- Sets the position of a track's front axle with a spanner; one acts at each end of the axle.
- Datum: axle centre, distances to the rear.
- Front neighbour: a 4 mm steel upstand, part of the plate that grips the axle. Its rear face is at 26 mm.
- Rear neighbour: a fixed 6 mm steel lug with an 11 mm hole. Its middle lies between 45 and 125 mm from the axle as the track is fitted and adjusted.
- It must hold the lug from both sides at any setting.
- The line of push runs 10 mm off the middle of the gripping plate.
- Load: 1 kN push while tensioning. Afterwards the axle is clamped and this piece only backs it up.
- Mud, water, years between adjustments.
- 1,200 a year.

A threaded rod with a nut on each side of the lug pushes, pulls and locks, and needs only spanners.

The 10 mm offset decides the diameter. At 1 kN it can put 10 N m into the rod. M10 has a core of about 8.2 mm and 53 mm³, which gives 188 MPa, plus some 19 MPa of direct push. S235 just carries that. An M8 core of 6.5 mm would see about 375 MPa and bend.

The rod is cut to 117 mm from plain bar and welded by one end to the upstand, so it reaches 143 mm behind the axle. With the lug at 125 mm, the rear nut still has full thread. The last 110 mm are threaded, so that the front nut can follow the lug in to the nearest setting: at 45 mm the lug's front face is at 42 mm and the 8.4 mm nut reaches to 33.6 mm, and the thread starts at 33 mm. With 88 mm of thread the lug would come in to 66 mm only, 21 mm short. The other 7 mm stay plain next to the weld. The model below gives the thread's length and draws it as a plain cylinder of its outside diameter. Both ends have a 0.8 mm chamfer, which starts the nuts at the free end. Zinc plating keeps the thread usable in mud.

The part in FreeCAD (millimetres):

```python
"""Tension rod. z = 0 is the welded end, 26 mm behind the axle; z runs to the rear."""

import FreeCAD as App
import Part
from FreeCAD import Vector

ROD_LEN = 117
ROD_RADIUS = 5  # M10, for 110 from the free end; drawn plain, at its outside diameter
ROD_CHAMFER = 0.8


def make_tension_rod():
    rod = Part.makeCylinder(ROD_RADIUS, ROD_LEN, Vector(0, 0, 0), Vector(0, 0, 1))
    rims = [e for e in rod.Edges if isinstance(e.Curve, Part.Circle)]
    return rod.makeChamfer(ROD_CHAMFER, rims)


result = make_tension_rod()
Part.show(result)
```
